A sideways-driving wheelchair runs on wheels made of small free rollers, and this is the tread of the long middle roller. The wheel must roll as a 203.2 mm circle. Each roller's axis passes 86.5 mm from the wheel's axis and lies at 45 degrees to it. The tread sits on an aluminium core, 15 mm outside and 53.8 mm long, whose end bushes measure 57.8 mm overall and run 0.1 mm from steel fingers. One roller may carry 1,320 N over a bump, on indoor floors that mustn't be marked or slipped on. We use 960 a year.

The tread's middle must touch the 101.6 mm wheel radius from an axis at 86.5 mm, so its crown radius is 15.1 mm. Towards its ends the roller meets the floor at a slant, and the circle asks for less. One arc of about 190 mm radius follows that curve closely and is easy to cut in a mould. It brings the radius down to 13.0 mm at the ends.

Natural rubber grips smooth floors and gives under a bump. It is 7.6 mm thick at the crown and 5.5 mm at the ends; a grey mix should leave no marks, which a floor test must confirm.

The tread is 56 mm long, so the bushes stand 0.9 mm proud at each end. They meet the fingers first, and the rubber never rubs. The outer edges have a 1 mm radius against tearing.

At 960 a year a simple mould pays. The rubber is pressed and cured straight on the core, which is first blasted and coated with a bonding agent.

The model, in CadQuery:

```python
"""Roller barrel."""

import math
import cadquery as cq

WHEEL_R = 101.6
ROLLER_ANGLE = 45
ROLLER_PITCH_R = 86.5  # axle to the middle of a roller
FINGER_AT = 30.5
ROLLER_PLAY = 0.1
CORE_D = 15
BUSH_PROUD = 0.9  # of the tread, which so never rubs a finger
STAR_T = 3
BARREL_HALF = FINGER_AT - STAR_T / 2 - ROLLER_PLAY
SIN45 = math.sin(math.radians(ROLLER_ANGLE))


def tread_point(degrees):
    """(radius, length) of the roller's tread where it meets the floor, so many degrees of the wheel from its middle."""
    a = math.radians(degrees)
    return math.hypot(SIN45 * math.tan(a), 1) * (WHEEL_R * math.cos(a) - ROLLER_PITCH_R), SIN45 * (ROLLER_PITCH_R * math.tan(a) + WHEEL_R * math.sin(a))


def tread_radius(length):
    (crown, _), (radius, far) = tread_point(0), tread_point(18)
    arc = (far**2 + (crown - radius) ** 2) / (2 * (crown - radius))
    return crown - arc + math.sqrt(arc**2 - length**2)


end = BARREL_HALF - BUSH_PROUD

result = (
    cq.Workplane("XZ")
    .moveTo(tread_radius(-end), -end)
    .threePointArc((tread_radius(0), 0), (tread_radius(end), end))
    .lineTo(CORE_D / 2, end)
    .lineTo(CORE_D / 2, -end)
    .close()
    .revolve(360, (0, 0), (0, 1))
    .faces("|Z")
    .edges(cq.selectors.RadiusNthSelector(1))
    .fillet(1)
)
```
